Design the piece that runs between a clamp bolt and the parts it passes through, where a mower's swinging cutter frame is set for height.

Measured outward from the face of the frame's boss, the stack is: a shim of 1 to 5 mm; the hull side, 6.84 mm, with a curved slot 18.6 mm wide; a 3 mm washer; and a screw eye 20 mm long, bored 16.2. Shim and washer are bored 17. An M12 bolt with a 24 mm washer goes through everything into the boss and must clamp the whole stack.

With the bolt slack, the frame hangs from the eye through your piece, with about 450 N a side, and your piece travels along the slot and stops at its end. Wet and muddy. 600 a year.

Length decides whether this joint clamps. With the thinnest shim the stack is 1 + 6.84 + 3 + 20 = 30.84 mm. The sleeve is 29 mm, so the bolt always squeezes the stack and never the sleeve. With the 5 mm shim the stack before the eye is 14.84 mm, so a sleeve resting on the boss still fills 14 mm of the eye. There 450 N presses with only 2 MPa.

The outside is 16 mm, which turns freely in the 16.2 eye and has 2.6 mm of play in the slot. The 12.5 mm bore passes the M12 bolt and leaves a wall of 1.75 mm.

It is turned and drilled from S235 bar, with 0.3 mm chamfers that help it into the eye. Zinc plating suits a piece that must still slide after a wet season.

The part in CadQuery (millimetres):

```python
"""Height sleeve."""

import cadquery as cq

SLEEVE_D = 16
SLEEVE_L = 29

sleeve = (
    cq.Workplane("XY")
    .circle(SLEEVE_D / 2)
    .circle(12.5 / 2)
    .extrude(SLEEVE_L)
    .faces("<Z or >Z")
    .edges()
    .chamfer(0.3)
)

result = sleeve
```
